- Front support of a cleaning robot: it rolls in a fork that swivels freely.
- Axle: a 3 mm steel pin, fixed in the fork, 10 mm above the floor. Datum: the axle's line and the middle between the cheeks.
- Fork: cheeks 15.8 mm apart at the axle; its roof is 11.6 mm above the axle.
- Load: 13 N steady, with knocks at door sills.
- Speed: 0.3 m/s, so about 290 rpm, with frequent turns on the spot.
- Wet floors, dust and hair. No grease, since it would mark the floor.
- 60,000 a year.

Running dry on a steel pin, on wet floors, points to acetal: it slides well without grease and takes up little water. At this number it is injection moulded.

The axle's height sets the diameter, 20 mm. The tread is crowned and falls 1.2 mm towards each edge, so the roller stands on a narrow band and scrubs less when the fork swivels.

A solid roller would sink in as it cools. So both sides are cored out, which leaves a rim, a hub and a 2 mm web between them. The mould parts at the web. The bore is 3.2 mm there and opens to 3.32 mm at the ends, so each half of the core pin draws out. If only the 2 mm at the middle carries, 13 N gives 2.2 MPa, which acetal stands.

The hub is 14.8 mm long and a little longer than the rim. It alone touches the cheeks, with 0.5 mm of play on each side.

The model, in build123d:

```python
"""Caster roller."""

from build123d import *

CASTER_R = 10

with BuildPart() as part:
    with BuildSketch(Plane.XZ):
        with BuildLine():
            ThreePointArc((CASTER_R - 1.2, -7), (CASTER_R, 0), (CASTER_R - 1.2, 7))
            Polyline((CASTER_R - 1.2, 7), (7, 7), (6.8, 1), (3.6, 1), (3.4, 7.4), (1.66, 7.4), (1.6, 1), (1.6, -1), (1.66, -7.4), (3.4, -7.4), (3.6, -1), (6.8, -1), (7, -7), (CASTER_R - 1.2, -7))
        make_face()
    revolve(axis=Axis.Z)

result = part.part
```
